Inside the inner wing of a drone, thin skins lined with foam must be tied together between their ribs, or they will buckle. This piece is one of a row of such ties, 45 to 64 mm apart, and runs nearly along the span.

Measured from its inboard end, it has up to 437 mm to run. The room between the two linings falls smoothly from about 30 mm there to about 22 mm at the outboard end. Two ribs, 3 mm thick, cross it at 129 and 299 mm. They already stand on the lower skin when this piece is lowered in from above, and they may be slotted from the top down to half their height. At 3 g the air load is about 0.5 kPa on the skin. Sixty are needed a year, two for each aircraft.

The load is tiny: 0.5 kPa over a strip of about 60 mm is 30 N per metre, or less than 0.01 MPa on an edge 4 mm wide. Weight matters more than strength, so I cut the web from 4 mm rigid foam by laser. Its broad edges also give the glue something to hold, which a thin sheet would not.

The outline follows the linings on both sides. I take the lower height of the web's two faces at each point, so that neither corner digs into the sloping lining.

For each rib there is a notch, open at the bottom and reaching 0.2 mm past the middle. With the ribs slotted from the top, the two lock like an egg crate and the web drops straight in. The notches are 3.8 mm wide for 3 mm ribs, because the web crosses them a few degrees off square.

The model, in build123d:

```python
"""Inner web F, drawn lying flat: x runs along it from its inboard end, y is up in the wing, from the chord plane, and z is its thickness."""

import math
from bisect import bisect
from itertools import accumulate
from build123d import *

WING_ROWS = [
    (50, -288, 410, 0, 0.18, 0.92), (100, -275, 410, 0, 0.36, 0.88), (125, -249, 406, 0, 0.46, 0.88), (155, -219, 402, 0, 0.55, 0.89),
    (240, -168, 393, 0, 0.75, 0.94), (340, -138, 385, 0, 0.9, 0.98), (480, -111, 376, 0, 1, 1), (655, -81, 365, 0, 1, 1),
    (760, -62, 358, 0, 1, 1), (1000, -18, 358, 0, 1, 1), (1400, 56, 358, 0, 1, 1), (1750, 123, 358, 0, 1, 1), (1900, 151, 358, 0, 1, 1),
    (2020, 192, 369, 17, 1, 1), (2120, 248, 388, 38, 1, 1), (2200, 312, 410, 64, 1, 1), (2246, 364, 430, 87, 1, 1), (2266, 414, 441, 100, 1, 1)]
WING_FOIL = {1: (0.205, 0.205, 0.205), -1: (0.14, 0.045, 0.02)}  # upper and lower surface: weights at nose, middle and tail
WING_EDGE, WING_SKINS = 0.5, {1: 0.6, -1: 0.5}
PLY = 3
UNDER_SKIN = 0.05  # what is bonded inside a formed skin lies this far under it
TAPE_W, TAPE_T = 25, 0.25  # glass tape laid in epoxy behind the seam of two skins
LINER_T = 3  # rigid foam under the wing's skins keeps them from buckling
UNDER_LINER = UNDER_SKIN + LINER_T + 0.1  # where ribs and webs end
RIB_SS = (300, 470, 860, 1090, 1380, 1640)
RIB_RIM = 4
WEB_T = 4
CROSSING_S, CROSSING_L = 1000, 30  # the aileron's lead goes aft here, through a slot in each web of the outer wing; this web ends inboard of it and has no slot
INNER_WEBS = {letter: ((170, root), (605, end)) for letter, root, end in zip("ABCDEFG", (-72, -17, 31, 89, 137, 192, 256), (-28, 24, 69, 127, 173, 225, 280))}  # ends as (s, y)


def row_at(rows, at):
    """The row at any place, on curves that pass through the given rows and never overshoot them."""
    rates = [[(v - u) / (b[0] - a[0]) for u, v in zip(a, b)] for a, b in zip(rows, rows[1:])]
    slopes = [rates[0], *([2 * p * q / (p + q) if p * q > 0 else 0 for p, q in zip(a, b)] for a, b in zip(rates, rates[1:])), rates[-1]]
    k = min(max(bisect([r[0] for r in rows], at) - 1, 0), len(rows) - 2)
    h = rows[k + 1][0] - rows[k][0]
    t = (at - rows[k][0]) / h
    return [(1 + 2 * t) * (1 - t) ** 2 * a + t * (1 - t) ** 2 * h * p + t * t * (3 - 2 * t) * b + t * t * (t - 1) * h * q
            for a, b, p, q in zip(rows[k], rows[k + 1], slopes[k], slopes[k + 1])]


def stations(rows, start, end, step):
    """Places for a loft's sections, closer together where the sizes change quickly."""
    fine = [row_at(rows, start + (end - start) * k / 200) for k in range(201)]
    run = [0, *accumulate(math.hypot((b[0] - a[0]) / 4, max(abs(v - u) for u, v in zip(a[1:4], b[1:4]))) for a, b in zip(fine, fine[1:]))]
    count = max(round(run[-1] / step), 1)
    ends = (0.2, 0.55, 1.5) if count > 3 else ()  # more of them at each end keep the loft from waving there
    marks = [(bisect(run, s := run[-1] * k / count) - 1, s) for k in sorted([*range(1, count), *ends, *(count - k for k in ends)])]
    return [start, *(fine[i][0] + (end - start) / 200 * (s - run[i]) / (run[i + 1] - run[i]) for i, s in marks), end]


def curve(points):
    return Edge.make_spline([Vector(p) for p in points], parameters=list(range(len(points))))


def outline(*runs):
    """A closed wire: a spline through each run of points, and a line across each gap between two runs."""
    edges = []
    for run, following in zip(runs, (*runs[1:], runs[0])):
        edges += [curve(run)] if len(run) > 1 else []
        if (Vector(run[-1]) - Vector(following[0])).length > 1e-6:
            edges.append(Edge.make_line(run[-1], following[0]))
    return Wire(edges)


class Foil:
    """A lifting surface. Its sections are drawn as (y, height over the chord) and set in space by place(s, y, height)."""

    def __init__(self, rows, weights, edge, skins, place, inside=False):
        """edge: half the trailing edge's thickness; skins: the wall on each side; inside: insets count from the skins' inner faces."""
        self.rows, self.weights, self.edge, self.skins, self.place, self.inside = rows, weights, edge, skins, place, inside

    def edges(self, s):
        return row_at(self.rows, s)[1:3]

    def height(self, s, y, side, inset=0.0):
        """Of the upper (1) or lower (-1) surface, or of a surface that lies inset under it."""
        if inset:
            inset += self.skins[side] if self.inside else 0
            return self.height(s, y, side) - side * inset * math.hypot(1, (self.height(s, y + 0.05, side) - self.height(s, y - 0.05, side)) * 10)
        _, lead, trail, rise, nose, full = row_at(self.rows, s)
        u, (a, b, c) = max((y - lead) / (trail - lead), 0), self.weights[side]
        weight = a * (nose if side > 0 else full) * (1 - u) ** 2 + full * (2 * b * u * (1 - u) + c * u * u)
        return rise + side * ((trail - lead) * math.sqrt(u) * (1 - u) * weight + self.edge * u)

    def run(self, s, side, inset=0.0, front=None, back=None):
        lead, trail = self.edges(s)
        v0, v1 = math.sqrt(2.4 * inset if front is None else front), math.sqrt((trail if back is None else back) - lead)
        return [(y := lead + (v0 + (v1 - v0) * k / 14) ** 2, self.height(s, y, side, inset)) for k in range(15)]

    def closes(self, s, inset):
        """Where the room under a wall has narrowed to 1.5 mm, ahead of the trailing edge."""
        lead, trail = self.edges(s)
        wide, narrow = lead + 0.4 * (trail - lead), trail
        for _ in range(24):
            y = (wide + narrow) / 2
            wide, narrow = (y, narrow) if self.height(s, y, 1, inset) - self.height(s, y, -1, inset) > 1.5 else (wide, y)
        return wide

    def section(self, s, inset=0.0, front=None, back=None):
        back = self.closes(s, inset) if inset and back is None else back
        return outline(*([self.place(s, *p) for p in self.run(s, side, inset, front, back)[::side]] for side in (1, -1)))

    def solid(self, s0, s1, inset=0.0, front=None, back=None, step=16):
        """The whole surface between two stations, or the room that a wall leaves in it: from front behind the leading edge to y = back."""
        return Solid.make_loft([self.section(s, inset, front, back) for s in stations(self.rows, s0, s1, step)])

    def middle(self, s, y):
        return (self.height(s, y, 1) + self.height(s, y, -1)) / 2

    def lining(self, s, side, wall):
        """Points of a skin's inner face, from the leading edge aft."""
        outer, sweep = self.run(s, side), self.edges(s + 0.5)[0] - self.edges(s - 0.5)[0]
        inner = [(outer[0][0] + wall * math.hypot(1, sweep), 0)]
        for y, h in outer[1:-1]:
            slope = abs(self.height(s, y + 0.05, side) - h) * 20 * (y < outer[8][0])
            inner.append((y + wall * math.hypot(1, sweep) * slope / math.hypot(1, slope), h - side * wall / math.hypot(1, slope)))
        return [self.place(s, *p) for p in (*inner, (outer[-1][0], 0))]

    def skin(self, s0, s1, side):
        """The upper or lower skin, whose rim lies in the chord plane."""
        return Solid.make_loft([outline([self.place(s, *p) for p in self.run(s, side)], self.lining(s, side, self.skins[side])[::-1]) for s in stations(self.rows, s0, s1, 16)])

    def liner(self, s0, s1, side, front, back=None):
        """The foam under a skin: from front behind the leading edge to y = back, or else scarfed into the trailing edge."""
        def section(s):
            end, tip = back or self.closes(s, UNDER_SKIN + LINER_T), self.edges(s)[1] - 6
            outer, inner = ([self.place(s, *p) for p in self.run(s, side, inset, front, end)] for inset in (UNDER_SKIN, UNDER_SKIN + LINER_T))
            return outline(outer, *([] if back else [[self.place(s, tip, self.middle(s, tip) + side * 0.1)]]), inner[::-1])

        return Solid.make_loft([section(s) for s in stations(self.rows, s0, s1, 16)])

    def tape(self, s0, s1):
        """The strip that lies round the inside of the leading edge, on both skins."""
        def across(s, depth):
            upper, lower = (curve(self.lining(s, side, self.skins[side] + depth)) for side in (1, -1))
            along = lambda face, steps: [face.position_at(TAPE_W / 8 * k / face.length) for k in steps]
            return along(upper, (4, 3, 2, 1, 0)) + along(lower, (1, 2, 3, 4))

        return Solid.make_loft([outline(across(s, 0.1), across(s, 0.1 + TAPE_T)[::-1]) for s in stations(self.rows, s0, s1, 16)])


wing, wing_inside = (Foil(WING_ROWS, WING_FOIL, WING_EDGE, WING_SKINS, lambda s, y, h: (s, y, h), inside) for inside in (False, True))


def xyz(v):
    return [round(c, 4) for c in v]


def lead(d, finish, body, corners):
    """A cable through corners, each rounded to a little over three diameters."""
    corners = [Vector(c) for c in corners]
    ways = [(b - a).normalized() for a, b in zip(corners, corners[1:])]
    through = [(corners[0], ways[0])]
    for corner, before, after in zip(corners[1:], ways, ways[1:]):
        back = max(3.2 * d * math.tan(math.radians(before.get_angle(after) / 2)), d)
        through += [(corner - before * back, before), (corner + after * back, after)]
    return {"d": d, "finish": f"{finish} rubber", "through": [[body, xyz(p), xyz(v)] for p, v in (*through, (corners[-1], ways[-1]))]}


web = INNER_WEBS["F"]

(s0, y0), (s1, y1) = web
length = math.hypot(s1 - s0, y1 - y0)
at, along = lambda x: (s0 + (s1 - s0) * x / length, y0 + (y1 - y0) * x / length), lambda s: (s - s0) * length / (s1 - s0)
edge = lambda x, side: side * min(side * wing_inside.height(at(x)[0], at(x)[1] + face, side, UNDER_LINER) for face in (-WEB_T / 2, WEB_T / 2))
with BuildPart() as piece:
    with BuildSketch():
        add(Face(outline(*([(length * k / 16, edge(length * k / 16, side)) for k in range(17)][::side] for side in (1, -1)))))
        with Locations(*[(x, wing.middle(*at(x)) + 0.2) for x in (along(s - PLY / 2) for s in RIB_SS if s0 < s < s1)]):
            Rectangle(PLY + 0.8, 40, align=(Align.CENTER, Align.MAX), mode=Mode.SUBTRACT)
        if s0 < CROSSING_S < s1:
            x = along(CROSSING_S)
            with Locations((x, wing.middle(*at(x)))):
                SlotOverall(CROSSING_L, math.floor(edge(x, 1) - edge(x, -1) - 2 * RIB_RIM), mode=Mode.SUBTRACT)
    extrude(amount=WEB_T)

result = piece.part
```
